An inductive sensor watches a hot steel closure and needs a steady, cool support beside it. 300 supports a year.

1. The support stands on a 2 mm steel plate. Two M4 screws come up through the plate, 11 mm apart, on a line tangential to the closure, at radius 70 mm from the closure's axis. A 90 mm square block, centred on that axis, grips the plate; the support's centre stands 13 mm beyond the block's edge.
2. The sensor is an M12 × 1 barrel, 45 mm long, pointing at the axis, 160 mm above the plate. Its face stands at radius 48.2 mm. Two nuts, 18 mm across flats and 6 mm thick, clamp it and set the gap.
3. A 10 N pull on the sensor's lead may move it by 0.1 mm at most. The lead runs down beside a 10 mm lid post, which is fixed at both ends and passes the plate 47 mm from the support's centre.
4. Heat from the sensor, whose face stands near 170 °C steel, should flow away into the plate.
5. Free room: radius 57 mm outward, and up to 172 mm above the plate.

Stiffness and heat flow both favour a solid aluminium bar. A 12 × 20 mm flat, sawn to 170 mm, needs only drilling and tapping.

The 20 mm side lies tangentially. It gives the 18 mm nuts a nearly full seat and leaves room for the two M4 threads, 12 mm deep, in the foot. The 12 mm side lies along the sensor, so the nuts occupy radius 58 to 82 and stay on the barrel's thread.

Under 10 N at 160 mm the bar bends 10 × 160³ / (3 × 69,000 × 2,880) = 0.07 mm. The plate gives far more. Between the block that grips it and the foot lie some 8 mm of free plate; taken as a strip 40 mm wide, it tilts by 10 × 160 × 8 / (210,000 × 27) = 0.0023 rad, which moves the sensor by another 0.36 mm.

Alone, the support would miss the 0.1 mm limit: a pull that reaches the sensor moves it by about 0.4 mm. So the lead is tied to the lid post just above the plate, with a heat-resistant cable tie and a slack loop from there to the sensor, and the post takes the pull. The model doesn't have the tie or the loop: both are made on assembly. Only the loop's own weight, a few grams or under 0.1 N, then hangs on the sensor; to move it by 0.1 mm takes 10 × 0.1 / 0.43 = 2.3 N. Check on assembly that 10 N on the lead below the tie doesn't draw it through the tie, and moves the sensor by no more than 0.1 mm.

The sensor passes through a plain 12.2 mm hole, so the gap is set by the nuts without turning the barrel. The bar ends 10 mm above the hole's centre, 2 mm under the limit.

CAD program (build123d, mm):

```python
"""Sensor post.

The origin is the middle of its foot, on the plate, 70 mm from the closure's axis; x points away from that axis.
The sensor's lead is tied to the lid post, because a pull on the sensor would tilt the plate under this foot.
FLOOR, STAY_Z, ADAPTER_Z (the plate's top) and SENSOR_Z are heights above the ground.
"""

from collections import namedtuple
from build123d import *

UP = (0, 0, 1)
RIGHT = (1, 0, 0)
SIDES = (-1, 1)
COARSE = {3: 0.5, 4: 0.7, 5: 0.8, 6: 1, 8: 1.25, 12: 1.75}
Bore = namedtuple("Bore", "at along d depth thread pitch ream sink", defaults=(0, 0, False, 0))


def tapped(at, along, d, length, pitch=None, through=False):
    """A tapped hole: its core goes three pitches past the thread, or two if it runs through."""
    pitch = pitch or COARSE[d]
    run_on = 2.2 * pitch * through
    return Bore(at, along, round((d - pitch) * 20) / 20, length + run_on + 2 * pitch + pitch * (not through), (d, length + run_on), pitch)


FOOT_H = 7
BASE_T = 3
FLOOR = FOOT_H + BASE_T
CYLINDER_H = 218
STAY_Z = FLOOR + CYLINDER_H
STAY_T = 2
ADAPTER_Z = STAY_Z + STAY_T
SENSOR_Z = 390
SENSOR_D = 12
SENSOR_POST = (12, 20)
SENSOR_POST_L = SENSOR_Z + 10 - ADAPTER_Z
SENSOR_POST_SCREWS = [(0, s * 5.5) for s in SIDES]
SENSOR_POST_HOLES = [Bore((-SENSOR_POST[0] / 2, 0, SENSOR_Z - ADAPTER_Z), RIGHT, SENSOR_D + 0.2, SENSOR_POST[0] + 1), *(tapped((x, y, 0), UP, 4, 12) for x, y in SENSOR_POST_SCREWS)]


def drill(holes):
    cores, threads, sinks = [], [], []
    for hole in holes:
        plane, lead = Plane(hole.at, z_dir=hole.along), 1 if abs(hole.along[2]) < 0.99 else 0
        cores.append(Solid.make_cylinder(hole.d / 2, hole.depth + lead, plane.offset(-lead)))
        if hole.thread:
            threads.append(Solid.make_cylinder(hole.thread[0] / 2, hole.thread[1] + lead, plane.offset(-lead)))
        if hole.sink:
            sinks.append(Solid.make_cone(hole.sink / 2, 0, hole.sink / 2, plane))
    for cutters in filter(None, (threads, cores, sinks)):
        add(cutters, mode=Mode.SUBTRACT)


with BuildPart() as part:
    Box(*SENSOR_POST, SENSOR_POST_L, align=(Align.CENTER, Align.CENTER, Align.MIN))
    drill(SENSOR_POST_HOLES)

result = part.part
```
